A mower blade must swing back when it meets a stone. This piece is its pivot on the rotor's cutter bar.

- Blade: 5 mm thick, bore 30.4 mm, hung under the bar, free to turn.
- Bar: S355, 8 mm thick, with a reamed 20 mm hole whose lower edge is chamfered 0.5 mm.
- Pull of the blade: 6.7 kN outward at 1800 rpm, with shocks.
- An M16 lock nut on a 3 mm washer goes on above the bar; it must never work loose.
- The cutting edge runs 15.5 mm below the bar, and nothing here may reach that low. Ribs pass 36 mm above the bar.
- Blades are changed outdoors with spanners, among sand and wet grass.
- 600 pieces a year.

The pull should not reach the thread. The blade swings on a 30 mm shoulder, and a 20 mm pilot in the reamed hole hands the 6.7 kN to the bar. Between the chamfers 6.5 mm of it bear: 6700 / (20 × 6.5) = 52 MPa. The pilot is 7.5 mm long, so the nut clamps the 8 mm bar against the shoulder.

The shoulder is 5.8 mm long, which leaves the blade 0.8 mm to swing freely however tight the nut is. At 200 N m the nut pulls about 200 / (0.18 × 0.016) = 69 kN. In the 13 mm thread relief that is 520 MPa, so I choose 42CrMo4 quenched and tempered to class 10.9, with a yield of 940 MPa.

The head is 46 mm across, solid and 8 mm thick, and ends 1.7 mm above the cutting edge. Two flats at 36 mm take a spanner; a socket would fill with sand. The bolt is turned, its flats are milled, and zinc flake protects it without the hydrogen of electroplating.

The model, in CadQuery:

```python
"""Blade bolt. Held by the flats of its solid head while the nut is tightened to 200 N m.
Drawn head up; on the mower the head hangs down, and z = 0 is the underside of the bar, here called the carrier."""

import cadquery as cq

PITCH = {3: 0.5, 4: 0.7, 5: 0.8, 6: 1, 8: 1.25, 10: 1.5, 12: 1.75, 16: 2}
BLADE_T = 5
BLADE_BOLT, BLADE_PILOT, BLADE_FLATS = (46, 8, 30, BLADE_T + 0.8, 16, 34), 20, 36
CARRIER_T = 8
RUNNING = 0.06
PILOT_L = CARRIER_T - 0.5


def blade_bolt_blank():
    """The blade swings on the shoulder, and the pilot takes its pull into the carrier: the thread is loaded only by its nut."""
    head, high, d, length, screw, long = BLADE_BOLT
    r, pilot = (d - RUNNING) / 2, (BLADE_PILOT - RUNNING) / 2
    t, root, relief = screw / 2, screw / 2 - 0.75 * PITCH[screw], 2 * PITCH[screw]
    profile = [
        (0, -long), (root, -long), (t, t - root - long),
        (t, -relief - PILOT_L), (root, -relief - PILOT_L), (root, -PILOT_L),
        (pilot - 0.5, -PILOT_L), (pilot, 0.5 - PILOT_L), (pilot, 0),
        (r - 0.3, 0), (r, 0.3), (r, length),
        (head / 2, length), (head / 2, length + high - 1), (head / 2 - 1, length + high), (0, length + high),
    ]
    return cq.Workplane("XZ").polyline(profile).close().revolve(360, (0, 0), (0, 1))


head, high, _, length = BLADE_BOLT[:4]
flats = (
    cq.Workplane("XY", origin=(0, 0, length))
    .rarray(1, BLADE_FLATS + head, 1, 2)
    .rect(head, head)
    .extrude(high)
)

result = blade_bolt_blank().cut(flats)
```
